A removable panel, 396 × 194 mm and 2.5 mm thick, closes the sloping front of an outdoor robot's hull. Between the two goes this seal, which must keep out jets of water and dust and survive repeated opening. The hull's flat face is 392 mm wide and 200 mm long up the slope, but bends take up to 4 mm at its ends. Its opening, 300 × 110 mm, lies in the middle. Eight M4 screws stand 58 and 174 mm to each side of the middle, 20 mm from the lower and upper ends. Round each screw a metal spacer, 10 mm across and 2 mm high, sets the gap. One per robot makes 120 a year.

The gap is fixed at 2 mm, so the thickness decides the squeeze. Closed-cell EPDM foam of 3 mm is pressed by a third: enough to follow a thin panel between screws up to 160 mm apart, without bowing it as solid rubber would. Closed cells don't soak up water, and a frame this simple is cut from sheet.

The outside measures 372 × 184 mm, which keeps it on the flat, clear of the bends. The window is 320 × 136 mm, a margin of 10 mm or more round the hull's opening, so no foam hangs in the way of a hand. This leaves a band 24 to 26 mm wide, with at least 7 mm of foam on either side of each spacer.

The spacers' holes are 9.6 mm. The foam grips the 10 mm spacers and keeps them in place when the panel comes off.

CAD program (CadQuery, mm):

```python
"""Nose gasket."""

from math import dist
import cadquery as cq

FOAM_T = 3
LIMITER_D = 10
LIMITER_HOLE = LIMITER_D - 0.4  # the foam keeps it captive
HULL_FRONT = -435
HULL_FLOOR = 106
NOSE_TOP = (HULL_FRONT, 285)
NOSE_FOOT = (-345, HULL_FLOOR)
NOSE_L = dist(NOSE_TOP, NOSE_FOOT)
NOSE_SCREWS = [(x, s) for x in (-174, -58, 58, 174) for s in (20, NOSE_L - 20)]
HATCH_W = 300


def holes(d, points):
    return cq.Workplane("XY").pushPoints(points).circle(d / 2).extrude(FOAM_T)


def window(x0, x1, y0, y1, r):
    return (
        cq.Workplane("XY")
        .center((x0 + x1) / 2, (y0 + y1) / 2)
        .rect(x1 - x0, y1 - y0)
        .extrude(FOAM_T)
        .edges("|Z")
        .fillet(r)
    )


result = (
    window(-186, 186, 8, NOSE_L - 8, 8)
    .cut(window(-HATCH_W / 2 - 10, HATCH_W / 2 + 10, 32, NOSE_L - 32, 15))
    .cut(holes(LIMITER_HOLE, NOSE_SCREWS))
)
```
